A small drill feed has a lead screw above an aluminium profile. This piece holds the screw's front end in line. Datum: the screw's axis.

- **Profile:** its end face is 40 mm wide and reaches from 37 to 57 mm below the axis, with M3 threads 47 mm below it and 16.5 mm to either side.
- **Bearing:** 16 mm outside and 5 mm wide, including a 1 mm flange of 18 mm. It must be pressed in from the front.
- **Load:** no thrust; the screw floats endwise here. Only its weight and run-out act sideways.
- **Room:** behind, a carriage stops 4 mm away. On one side a 3 mm light beam passes 25.5 mm from the axis; on the other a spindle's housing comes within 23 mm.
- **Surroundings:** aluminium chips, indoors.
- **Number:** five a year.

With hardly any load, position decides this piece: one bearing seat above two screw holes, all square to the same face. A flat plate gives that, laser-cut from 6061-T6, with the seat reamed to 15.99 mm for a press fit.

The thickness follows from the bearing. Its barrel goes 4 mm deep behind the flange, so 3 mm sheet would let it stick out toward the carriage. At 6.35 mm it is held over its whole length, with 2.35 mm to spare.

The plate is as wide as the profile, 40 mm. That leaves 4 mm to the edge of the light beam and 3 mm to the spindle's housing. It reaches from the profile's underside to 11 mm above the axis, which leaves 3 mm of metal over the seat. The two 3.4 mm holes let the plate shift slightly, so it can be lined up with the screw before it is tightened.

CAD program (build123d, mm):

```python
"""Front plate."""

from build123d import *

CLEAR = {2: 2.4, 3: 3.4, 4: 4.3, 5: 5.3, 6: 6.6, 8: 8.4}
THICK_PLATE = 6.35
F698, F625 = (8, 19, 6, 22, 1.5, 11.4), (5, 16, 5, 18, 1, 8.2)
LARGE_SEAT, SMALL_SEAT = (round(bearing[1] - 0.01, 2) for bearing in (F698, F625))  # M7 seats of the outer rings
STAGE_Y = 15
STAGE_W = 40
STAGE_H = 20
STAGE_WALL_AT = 16.5
SCREW_Y = 72
FRONT_PLATE_TOP = 83


def end_plate_face(top):
    """An end plate of the stage, about the screw's axis."""
    with BuildSketch() as face:
        with Locations((0, top - SCREW_Y)):
            RectangleRounded(STAGE_W, top - STAGE_Y, 3, align=(Align.CENTER, Align.MAX))
        with Locations(*[(x, STAGE_Y + STAGE_H / 2 - SCREW_Y) for x in (-STAGE_WALL_AT, STAGE_WALL_AT)]):
            Circle(CLEAR[3] / 2, mode=Mode.SUBTRACT)
    return face.sketch


with BuildPart() as plate:
    extrude(end_plate_face(FRONT_PLATE_TOP), THICK_PLATE)
    Hole(SMALL_SEAT / 2)

result = plate.part
```
